Support for the back end of a horizontal pump, please. It reaches from the skid to a flat iron face on the rear cylinder's cap.

Origin on the skid, below that face; x points rearward, away from the pump. The cap has four 5/16 tapped holes at y = ±22 mm, heights 299 and 322 mm. A 21 mm air port sits on the centre line at 349 mm and must stay open. On the skid, two 12 mm anchors stand at x = 31, y = ±29.5. The skid's space ends at x = 70.

The rear carries about 300 N and is shaken along x several times a second. A 5 mm upright gusset will be welded down the middle on the rear side, so leave it a clear line. The pump is lowered on to anchors that are already in place, and their spacing is not exact. Conditions are wet. Yearly number: 400.

One plate with a bent foot does the job: mild steel, 5 mm thick, laser cut, bent to a 5 mm inside radius, and painted after the gusset is welded on.

The upright is 334 mm high, which covers the upper screws and stays 4.5 mm below the air port. It widens from 82 mm at the skid to 110 mm at the top. Four 8.5 mm holes take the cap's screws.

The foot reaches 49.5 mm back. Its anchor slots are 13 mm wide and open at the sides, with their closed ends centred 49 mm apart. Anchors that stand a little too far apart still fit. The slots leave 36 mm of plate between them, so the gusset's line stays clear.

Anchors that stand too close together also fit, down to 48 mm apart. Closed ends centred at the anchors' own 59 mm would give each anchor only 0.5 mm of play inward, and a pair less than 58 mm apart would keep the leg from going down. So each slot runs 5 mm further in.

With 300 N acting 31 mm from the anchors, the bend carries 9.3 N m. The 82 mm width has a section modulus of 342 mm³, giving 27 MPa even before the gusset helps. The gusset is there for the shaking.

CAD program (FreeCAD, mm):

```python
"""Rear leg."""

import math

import FreeCAD as App
import Part
from FreeCAD import Vector

UNC_5_16 = "5/16-18"
CLEAR = {UNC_5_16: 8.5}
AXIS_Z = 349
MOTOR_X = 318
CYLINDER_L = 131
HOUSING_END = 61
CAP_X = MOTOR_X + HOUSING_END + CYLINDER_L
CAP_BOSS = 18.5
FOOT_X = 83.5
LEG_T, LEG_TOP, LEG_TOE, LEG_W, LEG_SLOTS, LEG_SLOT_W = 5, 334, 578, (82, 110), 49, 13
LEG_X = CAP_X + CAP_BOSS
LEG_SLOT_X = FOOT_X + 476
BEND_R = 5
LEG_SCREWS = [(y, z) for z in (-27, -50) for y in (-22, 22)]


def angle_plate(t, height, toe, widths, radius=BEND_R):
    """An upright plate on x = 0 whose foot is bent toward +x; widths at the foot and at the top."""
    y = -max(widths)
    bend = radius + t
    inner = bend - radius * math.sqrt(0.5)
    outer = bend - bend * math.sqrt(0.5)
    outline = [
        Part.makePolygon([Vector(bend, y, 0), Vector(toe, y, 0), Vector(toe, y, t), Vector(bend, y, t)]),
        Part.Arc(Vector(bend, y, t), Vector(inner, y, inner), Vector(t, y, bend)).toShape(),
        Part.makePolygon([Vector(t, y, bend), Vector(t, y, height), Vector(0, y, height), Vector(0, y, bend)]),
        Part.Arc(Vector(0, y, bend), Vector(outer, y, outer), Vector(bend, y, 0)).toShape(),
    ]
    edges = [edge for piece in outline for edge in piece.Edges]
    side = Part.Face(Part.Wire(edges)).extrude(Vector(0, 2 * max(widths), 0))

    low, top = widths[0] / 2, widths[1] / 2
    points = [(-low, 0), (low, 0), (low, radius + t), (top, height), (-top, height), (-low, radius + t), (-low, 0)]
    front = Part.Face(Part.makePolygon([Vector(0, y, z) for y, z in points])).extrude(Vector(toe, 0, 0))
    corners = [
        e for e in front.Edges
        if e.CenterOfMass.z > height - 0.001 and abs(e.CenterOfMass.y) > top - 0.001
    ]
    front = front.makeFillet(6, corners)
    return side.common(front)


screw_holes = [
    Part.makeCylinder(CLEAR[UNC_5_16] / 2, LEG_T, Vector(0, y, AXIS_Z + z), Vector(1, 0, 0))
    for y, z in LEG_SCREWS
]
# The slots run out through the sides of the foot
slots = []
for s in (1, -1):
    x = LEG_SLOT_X - LEG_X
    slots.append(Part.makeCylinder(LEG_SLOT_W / 2, LEG_T, Vector(x, s * LEG_SLOTS / 2, 0)))
    slots.append(
        Part.makeBox(
            LEG_SLOT_W, LEG_SLOTS, LEG_T,
            Vector(x - LEG_SLOT_W / 2, s * LEG_SLOTS - LEG_SLOTS / 2, 0),
        )
    )
leg = angle_plate(LEG_T, LEG_TOP, LEG_TOE - LEG_X, LEG_W)
for tool in screw_holes + slots:
    leg = leg.cut(tool)

result = leg.removeSplitter()
Part.show(result)
```
